A trolley runs inside two facing channel rails, and at each end of its travel a cross member must hold the rails apart and stop it. The webs' inner faces are 841.3 mm apart. Measured up from the lower flanges' running faces, the trolley meets two rubber buffers 30.7 mm high, 356 mm to each side of the middle; each buffer is 50 mm across and has an M10 stud 28 mm long. Drive chains run along the trolley's way, 240 mm to each side, and fill the space below −11 mm and above 100 mm. The drive can press with 6.3 kN. A hundred are needed a year, for a dusty hall.

The member must pass between the two runs of chain, so I keep it to 44.45 mm high. Centred at buffer height, it clears the lower run by about 20 mm and the flanges by 8 mm.

Solid bar suits it better than tube, because the buffers' studs need thread. At 31.75 mm thick, an M10 thread right through takes the whole 28 mm stud without a welded nut.

If one buffer takes all 6.3 kN, 65 mm from the rail, the moment is 0.38 kN m. The section less its tapped hole then sees 65 MPa, so S235 is ample. The bar is sawn to 841.3 mm to fit between the webs, where it is welded and sets the rails' spacing. The two threads are masked when the frame is painted.

CAD program (CadQuery, mm):

```python
"""Tie. The origin is the bar's middle, 30.7 above the lower flanges' running faces; y runs along the trolley's way, z up."""

import cadquery as cq

IN = 25.4  # bar, tube and plate are stocked in inch sizes
T6 = 6.35
TRACK_X = 427
TIE_W = 1.25 * IN
TIE_H = 1.75 * IN
TIE_BUFFER_X = 356

tie = cq.Workplane("XY").box(2 * (TRACK_X - T6), TIE_W, TIE_H)
tie = tie.cut(
    cq.Workplane("XZ")
    .pushPoints([(x * TIE_BUFFER_X, 0) for x in (-1, 1)])  # M10, buffers
    .circle(10 / 2)
    .extrude(TIE_W, both=True)
)

result = tie
```
